- Carries the lid's hinge rod on the back of a centrifuge's drum, and stops the lid when open.
- Datum: the rod's axis, level, 204 mm behind the drum's axis. The rod is 8 mm thick.
- Drum: outside radius 195 mm, steel 1.5 mm thick. It has four 4.5 mm holes, 14 degrees either side of the rear, 27.5 and 45.5 mm below the datum.
- The lid's own ears hold the rod further out, with 201 mm between them.
- Two lid springs of 2.3 mm wire press down 84 mm either side of the middle, just behind the drum. Their ends point down there and must not slip sideways.
- At 100 degrees the lid's heel comes down 12 mm behind the datum and must be stopped 11 mm below it.
- Worst load: 30 N pushed backward at the open lid's edge, 408 mm from the rod, so 12.2 N m.
- Indoors, wiped with ethanol. 3,000 a year.

Rod, stop, springs and drum all meet in one folded sheet, laser-cut from 3.42 mm S355 and painted. A level shelf has its top 11 mm below the rod, where the lid's heel lands. It runs 14 mm behind the rod, 2 mm past the point of contact.

Two ears fold up with 8.1 mm eyes. Their outer faces are 200 mm apart, which leaves 0.5 mm a side within the lid's ears. The rod has only 0.1 mm of play in the eyes, which 0.05 mm of paint a side would fill, and the eyes end 3.5 mm from the bends, which can pull them oval. So they are laser-cut at 7.5 mm, and reamed in line to 8.1 mm after bending and painting. Two 30 mm tabs fold down against the drum, each with two screw holes. The push on the open lid bends the tabs most at their upper holes: 30 × (408 + 27.5) / (2 × 25.5 × 3.42² / 6) = 131 MPa, well under the yield of 355.

Slots 3.5 mm wide, open towards the drum, take the springs' ends. The shelf's front edge follows the drum with 0.5 mm to spare. Bends have a 3.5 mm inside radius, about one thickness, and 4 mm round reliefs beside the tabs keep them from tearing.

The part in OpenSCAD (millimetres):

```openscad
// Hinge bracket. The origin is on the drum's axis at bench level, with y to the rear and z up.
// The brief's datum, the rod's axis, lies at y = 204, z = 211.5.

$fn = 96;
eps = 0.01;

DRUM_R = 195;
RING_TOP = 216.5;
LID_T = 6;
LID_Z = RING_TOP;
LID_TOP = LID_Z + LID_T;
HINGE_Y = 204;
HINGE_GAP = 11;
HINGE_W = 200;
SHELF_T = 3.42;
HINGE_R = 3.5;
ROD_EYE = 8.1;
HINGE_Z = LID_TOP - HINGE_GAP;
SHELF_Z = HINGE_Z - HINGE_GAP;
HINGE_TABS = [166, 194];
HINGE_TAB_W = 30;
HINGE_BOLT_Z = [184, 166];
WIRE = 2.3;
COIL_R = 6.5;
LEG = 20;
SPLAY = 10;
SPRING_X = 84;
LEG_Y = HINGE_Y - LEG * cos(SPLAY) + (COIL_R + WIRE / 2) * sin(SPLAY);
FORK_W = 3.5;

fold = SHELF_T + HINGE_R;
eye = HINGE_GAP + SHELF_T;

// A plate from y = bottom to y = top, centred on x, with its top corners rounded.
module outline(width, bottom, top, radius) {
    hull() {
        translate([-width / 2, bottom])
            square([width, 1]);
        for (s = [-1, 1])
            translate([s * (width / 2 - radius), top - radius])
                circle(radius);
    }
}

// A bend and its leg: the outer face lies on y = 0 and rises from z = 0; the flat joins at y = t + r.
module ear(width, height, t, r, corner, holes = []) {
    c = t + r;
    step = 360 / $fn;
    intersection() {
        // side view, reaching eps into the flat
        rotate([90, 0, 90])
            linear_extrude(width + 2 * eps, center = true)
                polygon(concat(
                    [[0, height + eps]],
                    [for (i = [0 : $fn / 4]) let (a = 180 + i * step) [c + c * cos(a), c + c * sin(a)]],
                    [[c + eps, 0], [c + eps, t]],
                    [for (i = [0 : $fn / 4]) let (a = 270 - i * step) [c + r * cos(a), c + r * sin(a)]],
                    [[t, height + eps]]
                ));
        // front view
        translate([0, c + 2 * eps, 0])
            rotate([90, 0, 0])
                linear_extrude(c + 3 * eps)
                    difference() {
                        outline(width, -eps, height, corner);
                        for (h = holes)
                            translate([h[0], h[1]])
                                circle(d = h[2]);
                    }
    }
}

module shelf() {
    difference() {
        outline(HINGE_W - 2 * fold, 160, HINGE_Y + 14, 2);
        circle(DRUM_R + 0.5, $fn = 720);

        // clearance and bend reliefs for the drum tabs
        for (a = HINGE_TABS)
            rotate(a)
                translate([0, -DRUM_R - fold]) {
                    translate([-(HINGE_TAB_W + 8) / 2, 0])
                        square([HINGE_TAB_W + 8, 10]);
                    for (s = [-1, 1])
                        translate([s * (HINGE_TAB_W + 4) / 2, 0])
                            circle(2);
                }

        // forks for the spring legs
        for (s = [-1, 1])
            translate([s * SPRING_X, LEG_Y - 10])
                hull()
                    for (e = [-1, 1])
                        translate([0, e * (20 - FORK_W) / 2])
                            circle(d = FORK_W);
    }
}

union() {
    translate([0, 0, SHELF_Z - SHELF_T])
        linear_extrude(SHELF_T)
            shelf();

    // tabs bolted to the drum
    for (a = HINGE_TABS)
        rotate([0, 0, a])
            translate([0, -DRUM_R, SHELF_Z])
                rotate([180, 0, 0])
                    ear(HINGE_TAB_W, SHELF_Z - HINGE_BOLT_Z[1] + 8, SHELF_T, HINGE_R, 4,
                        [for (z = HINGE_BOLT_Z) [0, SHELF_Z - z, 4.5]]);

    // ears for the hinge rod
    for (a = [90, -90])
        translate([0, HINGE_Y, SHELF_Z - SHELF_T])
            rotate([0, 0, a])
                translate([0, -HINGE_W / 2, 0])
                    ear(15.5, eye + 7.5, SHELF_T, HINGE_R, 7, [[0, eye, ROD_EYE]]);
}
```
